A sealed box on each side of a wheeled outdoor robot holds a motor driver, between two tyres that throw up water and grit. This part closes the box.

- The box's outer face is flat over 216 mm in width and 226 mm in height. In its middle it has a window 176 mm wide and 180 mm high, with 8 mm corners.
- Eight M4 nuts are fixed in that face. From the window's centre they lie at 98 mm to either side and 102 mm up and down: one at each corner and one half-way along each edge.
- A foam gasket 3 mm thick lies between the part and the box, and must be squeezed to 2 mm.
- The part fits between two plates 230 mm apart in height, with the window's centre half-way between them. Screw heads included, nothing stands more than 7 mm out from the box's face.
- It comes off for service.
- Four are needed a year.

The cover only has to keep a soft gasket evenly pressed, so it is a flat plate of 2 mm aluminium 5052, laser-cut and powder-coated against spray. It needs no bends: the screws are at most 102 mm apart, and a turned edge would use up depth that is short here. With the gasket at 2 mm, the cover's outer face lies 4 mm from the box, and an M4 button head adds 2.2 mm. That makes 6.2 of the 7 mm allowed.

The foam alone can't hold that 2 mm: a screw drawn tight against it crushes the foam round it well below that. So each screw has an aluminium spacer sleeve between cover and box, 2 mm long and 8 mm across with a 4.3 mm bore, and is tightened against the sleeve. The gasket's designer is asked to punch its eight screw holes to 8 mm to take the sleeves. That leaves at least 6 mm of foam between each sleeve and the window.

The outline is 212 x 220 mm, which leaves the gasket a land of 18 mm beside the window and 20 mm above and below it. The screws pass through that land, 8 mm from the cover's edge. Their holes are 4.5 mm, so all eight find their nuts. The corners are rounded to 4 mm.

The part in build123d (millimetres):

```python
"""Box cover, drawn where it stands on the robot's left side.

x points out of the box, whose outer face lies at x = 288; z points up. The window's centre is at y = 0, z = 181.
"""

from functools import cache
from build123d import *

floor_z = 62
plate_t = 4
chassis_top = 300
wall_z0 = floor_z + plate_t
wall_z1 = chassis_top - plate_t
box_x = 288
box_t = 2
seal_gap = 2  # held by a spacer sleeve of this length on each screw
box_window = (176, 180)
CLEAR = {2: 2.4, 2.5: 2.9, 3: 3.4, 4: 4.5, 5: 5.5, 6: 6.6, 8: 9, 2.9: 3.3, 4.2: 4.6}
X = Vector(1, 0, 0)
HERE = Location()
HIGH = (Align.CENTER, Align.CENTER, Align.MAX)


def at(x, y, z, out):
    """A place whose z axis points along out."""
    return Location(Plane(origin=(x, y, z), z_dir=out))


def within(frames, places):
    return [frame * place for frame in frames for place in places]


sides = [HERE, Rot(0, 0, 180)]  # left and right, or rear and front
box_z, cover_x = (wall_z0 + wall_z1) / 2, box_x + seal_gap
cover_screws = within(sides, [at(cover_x + box_t, a * (box_window[0] / 2 + 10), box_z + b * (box_window[1] / 2 + 12), X) for a in (-1, 0, 1) for b in (-1, 0, 1) if a or b])


def holes(places, d, depth=12, above=0, home=HERE):
    """Plain holes down the z axis of each place; home is where the piece stands."""
    with Locations([home.inverse() * place * Pos(0, 0, above) for place in places]):
        Cylinder(d / 2, depth + above, align=HIGH, mode=Mode.SUBTRACT)


def cover_outline(x):
    with BuildSketch(Plane.YZ.offset(x)) as shape:
        with Locations((0, box_z)):
            RectangleRounded(box_window[0] + 36, box_window[1] + 40, 4)
    return shape.sketch


@cache
def make_box_cover():
    with BuildPart() as cover:
        extrude(cover_outline(cover_x), amount=box_t, dir=X)
        holes(cover_screws[:8], CLEAR[4])
    return cover.part


result = make_box_cover()
```
